- Three of these hold down the front edge of a rack unit's cover, where no screw may show. That makes 6,000 a year.
- Datum: the unit's front face, y = 0, and its underside, z = 0; mm.
- Spot-welded to the cover's underside at z 42.8. The cover is 1.2 steel and starts at y 14.6.
- Hooks under the front panel's top lip, whose underside is also at z 42.8 and which ends at y 14.
- Lies in a notch of the ledge below the lip: 34 wide, closed at y 6.5, open to the rear.
- The cover is lowered 15 behind its place and slid forward by hand, so the tongue must find its way under the lip.
- Indoor air; bare metal contact is wanted for earthing.

Cover and lip lie in one plane, so a flat strip under both does the job. Galvanised steel of 1.2 mm welds well to a cover of the same sheet. The piece is blanked from strip, folded once and tumbled.

- **Width:** 30 mm, which leaves 2 mm each side in the notch.
- **Length:** the flat part is 22 mm. It starts at y = 12, so about 2 mm lies under the lip and 19.4 mm under the cover for the welds.
- **Lead-in:** the last 4 mm bends down 15°. The tip drops 4 × sin 15° = 1 mm, which lets it pass under the lip if the cover comes in slightly high. It ends at y = 8.1, 1.6 mm short of the notch's end.
- **Corners:** rounded to 2 mm, so that they don't catch as the cover slides.

The model, in CadQuery:

```python
"""Cover tongue. Spot-welded under the cover; its origin is on top, where the lead-in begins"""

import math

import cadquery as cq

T = 1.2
R = 1.2
TONGUE_W = 30
TONGUE_L = 22
TONGUE_R = 2
LEAD_L = 4
LEAD_ANGLE = 15

lead = math.radians(LEAD_ANGLE)
bend_y = (R + T) * math.tan(lead / 2)
bend_z = -(R + T)


def on_bend(radius, angle):
    """The point of the bend at this radius, at an angle from its top."""
    return (bend_y - radius * math.sin(angle), bend_z + radius * math.cos(angle))


tip = (-LEAD_L * math.cos(lead), -LEAD_L * math.sin(lead))
tongue = (
    cq.Workplane("YZ")
    .moveTo(TONGUE_L, 0)
    .lineTo(*on_bend(R + T, 0))
    .threePointArc(on_bend(R + T, lead / 2), on_bend(R + T, lead))
    .lineTo(*tip)
    .lineTo(tip[0] + T * math.sin(lead), tip[1] - T * math.cos(lead))
    .lineTo(*on_bend(R, lead))
    .threePointArc(on_bend(R, lead / 2), on_bend(R, 0))
    .lineTo(TONGUE_L, -T)
    .close()
    .extrude(TONGUE_W / 2, both=True)
)
tongue = (
    tongue.edges("%LINE")
    .filter(lambda edge: abs(edge.Length() - T) < 0.01)
    .fillet(TONGUE_R)
)

result = tongue
```
